- Ends the swing of a robot's side beam at 15 degrees each way, by landing on rubber-like buffers.
- Sits on a 30 mm shaft with an 8 mm key, 32 long, that stands 3 proud and points straight up at mid-swing. The key's middle is 17 from a shoulder on the shaft; a frame plate limits the room to 38 from that shoulder.
- Two buffers, 25 across, below the shaft: centres 72 ahead of and behind the axis, 17 from the shoulder, tops 30 below the axis.
- At either end of the swing the part should land flat, to spare the buffer's edge.
- Torque at the stop: 250 N m, on one buffer at a time.
- Inside a closed body, some damp.
- 20 a year.

The key decides the material. At 250 N m it pushes with 250/0.015 = 16.7 kN on 24 × 3 mm of keyway wall, 231 MPa. That is close to the yield of 6061 but about half that of 7075-T6. The buffer takes 250/0.072 = 3.5 kN.

The shape follows from landing flat. A hub of 30 mm radius just reaches the level of the buffer tops. Two arms leave it along lines at 15 degrees, tangent to the hub, so that after 15 degrees of swing the lower flank lies level on the buffer. The arms taper to 16 mm at the tips, 172 mm apart, and cover most of the buffer's width.

Apart from the keyway it is symmetrical, so either face can go against the shoulder. The thickness of 34 mm holds the whole 32 mm key and is centred on the buffers. Outline and bore are milled in one holding; the keyway is broached.

CAD program (build123d, mm):

```python
"""Stop lever."""

import math
from functools import cache
from build123d import *

PIVOT_Z = 505
ROCK = 15  # travel of a rocker each way
BED_T = 10
RIVNUT_HEAD = 1.5
PIVOT_D = 30
BLOCK_H = 36.5
LEVER_T = 34
LEVER_L = 172
BUFFER_H = 15
KEY_W = 8
KEY_ROOF = 3.3
CHAMFER = 0.5
BED_Z = PIVOT_Z - BLOCK_H
RAIL_TOP = BED_Z - BED_T
LEVER_R = PIVOT_Z - RAIL_TOP - RIVNUT_HEAD - BUFFER_H
UP = (Align.CENTER, Align.CENTER, Align.MIN)


def rounds(*steps, start=0, at=(0, 0), mode=Mode.ADD):
    """Cylinders in a row along Z, each as (diameter, z where it ends)."""
    for d, end in steps:
        with Locations((*at, min(start, end))):
            Cylinder(d / 2, abs(end - start), align=UP, mode=mode)
        start = end


def bore(*steps, start=0, at=(0, 0)):
    rounds(*steps, start=start, at=at, mode=Mode.SUBTRACT)


def lead_in(part, *rims, size=CHAMFER):
    """Chamfers the round edges given as (diameter, z)."""
    round_edges = part.edges().filter_by(GeomType.CIRCLE)
    chamfer([e for e in round_edges if any(abs(2 * e.radius - d) < 0.01 and (e.arc_center - Vector(0, 0, z)).length < 0.01 for d, z in rims)], size)


def keyway(d, start, end, width=KEY_W, roof=KEY_ROOF):
    """A hub's keyway, on its +X side."""
    with Locations((0, 0, start)):
        Box(d / 2 + roof, width, end - start, align=(Align.MIN, Align.CENTER, Align.MIN), mode=Mode.SUBTRACT)


@cache
def make_stop_lever():
    """X is up. Its flanks land flat on the buffers at the ends of the rocker's travel."""
    tilt = math.radians(ROCK)
    tangent, tip = (LEVER_R * math.cos(tilt), LEVER_R * math.sin(tilt)), LEVER_R / math.cos(tilt) - LEVER_L / 2 * math.tan(tilt)
    half = [tangent, (tip, LEVER_L / 2), (-tip, LEVER_L / 2), (-tangent[0], tangent[1])]
    with BuildPart() as lever:
        with BuildSketch() as outline:
            Circle(LEVER_R)
            Polygon(*half, *[(-x, -y) for x, y in half], align=None)
            fillet([v for v in outline.vertices() if abs(v.Y) > LEVER_L / 2 - 1], 2)
        extrude(amount=LEVER_T)
        bore((PIVOT_D, LEVER_T))
        lead_in(lever, (PIVOT_D, 0), (PIVOT_D, LEVER_T))
        keyway(PIVOT_D, 0, LEVER_T)
    return lever.part


result = make_stop_lever()
```
